A sideboard's plywood top needs its raw front edge covered by a moulding, in a traditional style and painted black. Hands and hips rub against it daily.

The top's edge is 1,964 mm long and 18 mm high. From its middle and its underside, it has 6 mm dowels at x = -930 to 930 in steps of 310 mm, at z = 7.5, each standing out 10 mm. Similar mouldings run back along both ends of the top, and the three must meet cleanly at the two front corners with no end grain showing. The upper surface must run on flush from the plywood.

We have no machine for running mouldings; a timber mill can supply them in lengths. The yearly need is 200 of these.

The mill runs one constant profile in mahogany, and the saw cuts it to length with a 45 degree mitre at each end. It measures 1,964 mm along the plywood and 2,000 mm along its outer edge.

The section is 18 mm high, so it hides all the plies, and 18 mm wide. A level strip, 4 mm wide with its eased corner, continues the top's surface. Then comes a 2.5 mm step, and a 14 mm radius rounds the edge down. The step's corner and the lower edge are eased by 1 mm, because hands rub there and paint wears off sharp corners.

The seven dowel holes are 10.5 mm deep. With the drill's point they reach 12.3 mm, where the rounded section is still 16.6 mm wide, so about 4 mm of wood is left ahead of the point. The cover is thinnest at the upper edge of the full bore, 10.5 mm deep and 10.5 mm up: 2.9 mm to the rounded face, still enough to keep the drill from breaking through. The dowels line the moulding up with the plywood while the glue sets. Their holes are drilled in a jig.

The part in FreeCAD (millimetres):

```python
"""Front top edge."""

import math

import FreeCAD as App
import Part
from FreeCAD import Vector

END_ROOM = 0.5
DRILL_POINT = 0.3  # in diameters
GAP = 2
FRONT_W = 450
EASE = 1
OVERHANG = 18
TOP_T, TOP_STEP, TOP_R = 18, 2.5, 14
EDGE_DOWEL_D = 6
EDGE_DOWEL_OUT = 10
EDGE_DOWEL_Z = 7.5
FRONT_EDGE_DOWELS = range(-930, 931, 310)
CORNER_W = 27
INNER_W = 48
BAY, MID_BAY = FRONT_W + 2 * GAP, 2 * FRONT_W + 3 * GAP
SPAN = MID_BAY + 2 * (INNER_W + BAY)
CASE_W = SPAN + 2 * CORNER_W


def drill(d, depth):
    """A blind hole along +Y that ends in the drill's point."""
    along = Vector(0, 1, 0)
    shank = Part.makeCylinder(d / 2, depth, Vector(0, 0, 0), along)
    point = Part.makeCone(d / 2, 0, DRILL_POINT * d, Vector(0, depth, 0), along)
    return shank.fuse(point)


length = CASE_W
dowels = FRONT_EDGE_DOWELS


def line(start, end):
    """A straight profile edge between two (y, z) points."""
    return Part.LineSegment(Vector(-length, *start), Vector(-length, *end)).toShape()


def quarter(y, z, r, start):
    """A quarter circle about (y, z), counterclockwise from the start angle."""
    angles = [math.radians(start + a) for a in (0, 45, 90)]
    points = [Vector(-length, y + r * math.cos(a), z + r * math.sin(a)) for a in angles]
    return Part.Arc(*points).toShape()


step_y = OVERHANG - TOP_R
step_z = TOP_T - TOP_STEP
thumbnail = Part.Face(Part.Wire([
    line((0, 0), (OVERHANG - EASE, 0)),
    quarter(OVERHANG - EASE, EASE, EASE, -90),
    line((OVERHANG, EASE), (OVERHANG, step_z - TOP_R)),
    quarter(step_y, step_z - TOP_R, TOP_R, 0),
    line((step_y, step_z), (step_y, TOP_T - EASE)),
    quarter(step_y - EASE, TOP_T - EASE, EASE, 0),
    line((step_y - EASE, TOP_T), (0, TOP_T)),
    line((0, TOP_T), (0, 0)),
]))

# plan outline with both ends mitred
plan = Part.Face(Part.makePolygon([
    Vector(-length / 2, 0, 0),
    Vector(length / 2, 0, 0),
    Vector(length / 2 + OVERHANG, OVERHANG, 0),
    Vector(-length / 2 - OVERHANG, OVERHANG, 0),
    Vector(-length / 2, 0, 0),
])).extrude(Vector(0, 0, TOP_T))

edge = thumbnail.extrude(Vector(2 * length, 0, 0)).common(plan)

dowel_hole = drill(EDGE_DOWEL_D, EDGE_DOWEL_OUT + END_ROOM)
for x in dowels:
    edge = edge.cut(dowel_hole.translated(Vector(x, 0, EDGE_DOWEL_Z)))

result = edge
Part.show(result)
```
